Design the guard that closes the outer end of a belt drive on a press loader. The pulley turns at 3,000 rpm in a pocket 54 mm wide, open at the end face of a bearing support; the pulley stops 6 mm inside that face. With the screw's axis as zero, the face is 84 mm wide and reaches from 35 mm below to 37 mm above, with M4 threads 34.5 mm either side, at 26 mm above and 24 mm below. The beam's underside is 45 mm above the axis. An 8 mm pad fills the space between support and beam; it is as wide as the face and flush with it, and the belt's slot runs through it, 54 mm wide and open at the face. The beam runs on 10 mm beyond the face, with the belt's 54 mm slot open right to its end, where a 5 mm end plate closes the beam. Oil mist and fingers must stay out. 300 a year.

Two openings meet at a corner here: the pocket in the support's face, and the last 10 mm of the slot in the beam's floor. One bent sheet covers both. The upright part is 84 mm wide, like the support, and covers its face from bottom to top. At the beam it turns outward into a 13 mm lip that lies against the underside. The lip covers the 10 mm of open slot and laps 3 mm under the end plate.

The sheet alone would keep fingers out but not oil mist. The bend's outside radius of 4 mm doesn't fill the corner under the beam, and leaves a channel of 3.4 mm² there, 15 mm long, on each side of the slot. So a 3 mm bead of oil-resistant sealant is laid in the corner along those 15 mm before the guard goes on. Its section of 7.1 mm² is twice the channel's, so it fills the channel and the rest squeezes out. The bead is renewed whenever the guard has been off.

Nothing loads it, so 2 mm DC01 is enough, cut by laser and bent once with a 2 mm inside radius. The pulley is 6 mm behind the face, so the sheet can lie flat without a bulge.

Four 4.5 mm holes match the support's threads, and the guard comes off with one key to reach the belt. The lower corners are rounded by 2 mm, the cut edges are tumbled, and black powder coat protects it from rust.

CAD program (FreeCAD, mm):

```python
"""Support cover."""

import math

import FreeCAD as App
import Part
from FreeCAD import Vector


def grid(u, v, about=(0, 0)):
    return [(about[0] + a, about[1] + b) for a in (-u, u) for b in (-v, v)]


CLEARANCE = {3: 3.4, 4: 4.5, 5: 5.5, 6: 6.6, 8: 9, 16: 18}
SHEET = 2
BEND = 2 * SHEET
SCREW_DOWN = 45  # traverse screw under the beam
SCREW_PAD_T = 8
SUPPORT_W = 84
SUPPORT_H = 72
SUPPORT_TOP = SCREW_DOWN - SCREW_PAD_T
SUPPORT_LOW = SUPPORT_TOP - SUPPORT_H
SUPPORT_COVER_LIP = 13  # it closes the end of the belt slot
SUPPORT_COVER_SCREWS = grid(34.5, 25, (0, SUPPORT_TOP - SUPPORT_H / 2))


def point(x, z):
    return Vector(x, -SUPPORT_W / 2, z)


def bend_point(radius, angle):
    a = math.radians(angle)
    return point(BEND + radius * math.cos(a), SCREW_DOWN - BEND + radius * math.sin(a))


# a bead of sealant, left off here, fills the corner outside the bend
outer = [bend_point(BEND, a) for a in (180, 135, 90)]
inner = [bend_point(SHEET, a) for a in (90, 135, 180)]
low_back = point(0, SUPPORT_LOW)
low_front = point(SHEET, SUPPORT_LOW)
lip_top = point(SUPPORT_COVER_LIP, SCREW_DOWN)
lip_under = point(SUPPORT_COVER_LIP, SCREW_DOWN - SHEET)

profile = Part.Wire([
    Part.LineSegment(low_back, outer[0]).toShape(),
    Part.Arc(*outer).toShape(),
    Part.LineSegment(outer[2], lip_top).toShape(),
    Part.LineSegment(lip_top, lip_under).toShape(),
    Part.LineSegment(lip_under, inner[0]).toShape(),
    Part.Arc(*inner).toShape(),
    Part.LineSegment(inner[2], low_front).toShape(),
    Part.LineSegment(low_front, low_back).toShape(),
])
cover = Part.Face(profile).extrude(Vector(0, SUPPORT_W, 0))

low_corners = [
    e for e in cover.Edges
    if abs(e.CenterOfMass.z - SUPPORT_LOW) < 1e-4 and abs(e.Length - SHEET) < 1e-4
]
cover = cover.makeFillet(2, low_corners)

holes = [
    Part.makeCylinder(CLEARANCE[4] / 2, SHEET, Vector(0, y, z), Vector(1, 0, 0))
    for y, z in SUPPORT_COVER_SCREWS
]
cover = cover.cut(holes)

result = cover
Part.show(result)
```
